- Job: carry earth, unswitched, from the wall socket's side clips to the earth faces of an appliance's plug.
- Datum: adapter axis and the face of its own plug, z toward the appliance; mm.
- Plug body: 2.9 screw on the axis, head seat at z 2.6. Side channels 4.6 wide, floors 15.2 from the axis. The wall clips need 32 across the outside.
- Passages: from z 20 to 25, between 15.2 and 20.8 from the axis; further on, up to 21.8, and beyond z 34.4 up to 22.2.
- Backing bars: inner faces 20.5 from the axis, front edges at z 30.4.
- Appliance plug: earth faces 31.5 to 32.5 apart, entering a well from z 53.5 down to 36. Press with at least 5 N a side, and touch before its face reaches z 44.
- Slots in the well end at z 51.5.
- It goes in from the plug's face once the housing is closed, before the screw.
- Dry rooms; stays loaded for years.
- 300,000 a year.

A single strip avoids any joint in the earth path. It must also be a spring, so it is spring-temper phosphor bronze, 0.8 x 3.5 mm, stamped flat and formed on a multi-slide. Inside bends are 1.6, twice the thickness, to avoid cracks.

The middle widens to a 6.2 mm eye with a 3.2 hole for the screw. From there the strip slopes out to the plug's corners, stays just inside its face, and runs up the channels at 32 across.

The arms then step outward to the bars and return as hooks 29.2 apart, with throats at z 46, ahead of the required z 44. Ramps of 30° let the plug spread them.

Each arm bends over its bar, 15.8 behind the hook, with its leg bearing 16.4 further back. A 32 mm plug moves a hook by 1.4 and gets 3 × 16,430 × 1.4 / (15.8² × 32.2) = 8.6 N. At 32.5 mm it is about 10 N and 430 MPa, below the 550 or so at which this temper yields.

The part in CadQuery (millimetres):

```python
"""Earth strap. Here z = 0 is the housing's seam, so the plug's face, the brief's datum, is at z = -34."""

import math
import cadquery as cq

REAR = 14
PLUG_L = 20
EARTH_ACROSS = 32
FACE = -REAR - PLUG_L
CLEAR_D = 3.2
RECESS = 2.6
STRAP_T, STRAP_W, STRAP_R, TIP_R, EYE_D, ARM_Y = 0.8, 3.5, 1.6, 0.8, 6.2, 20.4
HOOK_Y, HOOK_Z, HOOK_L, HOOK_RAMP = 14.6, 12.2, 4.3, 30
LEG_BED, LEG_LIFT, ARM_LEAN = -20, 0.4, 0.4  # a leg leaves its channel's floor at LEG_BED, and its arm leans outward
BRIDGE, LEG_Y = FACE + RECESS + STRAP_T / 2, (EARTH_ACROSS - STRAP_T) / 2
STRAP = [(5, BRIDGE), (LEG_Y, FACE), (LEG_Y, LEG_BED), (LEG_Y + LEG_LIFT, -13.5), (ARM_Y - ARM_LEAN, -9.8),
         (ARM_Y, 4.2), (HOOK_Y, HOOK_Z), (HOOK_Y + HOOK_L * math.tan(math.radians(HOOK_RAMP)), HOOK_Z + HOOK_L)]


def both_sides(half):
    return [(-a, b) for a, b in reversed(half)] + half


def bent_strip(plane, line, radius, thick, width):
    """A strip whose middle follows the line, with the radius on the inside of each bend."""
    middle = radius + thick / 2
    points = [cq.Vector(*p) for p in line]

    def beside(point, along):
        """The point half a thickness to the left of the direction of travel."""
        return point + cq.Vector(-along.y, along.x).normalized() * (thick / 2)

    start = beside(points[0], points[0] - points[1])
    outline = cq.Workplane(plane, origin=(-width / 2, 0, 0)).moveTo(start.x, start.y)
    # up one side of the strip and back down the other
    for run in (points, points[::-1]):
        first = beside(run[0], run[1] - run[0])
        outline = outline.lineTo(first.x, first.y)
        for before, corner, after in zip(run, run[1:], run[2:]):
            u, v = (corner - before).normalized(), (after - corner).normalized()
            half_turn = u.getAngle(v) / 2
            setback = middle * math.tan(half_turn)
            rise = middle / math.cos(half_turn) - middle
            a = beside(corner - u * setback, u)
            m = beside(corner + (v - u).normalized() * rise, u + v)
            b = beside(corner + v * setback, v)
            outline = outline.lineTo(a.x, a.y).threePointArc((m.x, m.y), (b.x, b.y))
        last = beside(run[-1], run[-1] - run[-2])
        outline = outline.lineTo(last.x, last.y)
    return outline.close().extrude(width)


def cut_corners(part, thick):
    """The edges that run through the thickness at the highest ends of a strip."""
    short = part.edges().filter(lambda edge: edge.geomType() == "LINE" and abs(edge.Length() - thick) < 0.001)
    return short.edges(">Z")


strap = bent_strip("YZ", both_sides(STRAP), STRAP_R, STRAP_T, STRAP_W)
strap = cut_corners(strap, STRAP_T).fillet(TIP_R)

eye = cq.Workplane("XY", origin=(0, 0, BRIDGE))
strap = strap.union(eye.cylinder(STRAP_T, EYE_D / 2))
strap = strap.cut(eye.cylinder(3 * STRAP_T, CLEAR_D / 2))

result = strap
```
